- Middle leg of a three-limb transformer core, one per core and 400 a year. It links the upper and lower yokes through the centre coil.
- Datum: the limb's centre; x along the yokes, z up. Sizes in mm.
- Each yoke is 105 deep and has a right-angled notch, 60 wide at its mouth and 30 deep. The mouths are at z ±114 and the notches' points at z ±144.
- The yokes are stacked in 3 mm books. In one book the lower notch lies 5 to the left and the upper one 5 to the right; in the next book this is reversed.
- The coil's bore is 62 × 111, less a 3 mm wedge at front and back.
- Flux: 60 Hz, 2.4 V a turn, no more than 1.5 T at a stacking factor of 0.96.
- Core and coils are varnished and baked as one.

Flux from this limb divides left and right into each yoke, so both ends are pointed, with 45° flanks that fit the notches. Square ends would send the flux across the grain of the yokes. The material is grain-oriented steel, sheared into strips along its rolling direction and stacked.

A strip is 60 wide. Its straight edges are 228 long, and its points lie 288 apart. The stack is 105 deep, which gives 2.4 / (4.44 × 60 × 0.96 × 0.0063) = 1.49 T, just inside the limit.

The points stand 5 off the middle, on opposite sides at top and bottom. Turning a strip over moves both points across. So one shape makes all 35 books, with every second book turned, and the joints are staggered by 10. Where one book has its gap, the books beside it are whole and carry the flux past.

The limb has no holes, as each would narrow the flux's path. The notches locate it, and wedges hold it in the coil.

CAD program (CadQuery, mm):

```python
"""Centre limb. Its points lie off the middle, to meet the yokes' notches."""

import cadquery as cq

SIDES = (-1, 1)
BOOK_T = 3
JOINT_LAP = 10
LIMB_W = 60
STACK = 105
WINDOW_H = 228


def book(hand, y):
    """One book of the stack, its upper point set off to the given hand and its lower one to the other."""
    off = hand * JOINT_LAP / 2
    return (
        cq.Workplane("XZ")
        .workplane(offset=y - STACK / 2)
        .polyline([(-off, -z - h), (h, off - z), (h, z + off), (off, z + h), (-h, z - off), (-h, -z - off)])
        .close()
        .extrude(BOOK_T)
    )


h, z = LIMB_W / 2, WINDOW_H / 2
limb = book(SIDES[0], 0)
for i in range(1, STACK // BOOK_T):
    limb = limb.union(book(SIDES[i % 2], i * BOOK_T))

result = limb
```
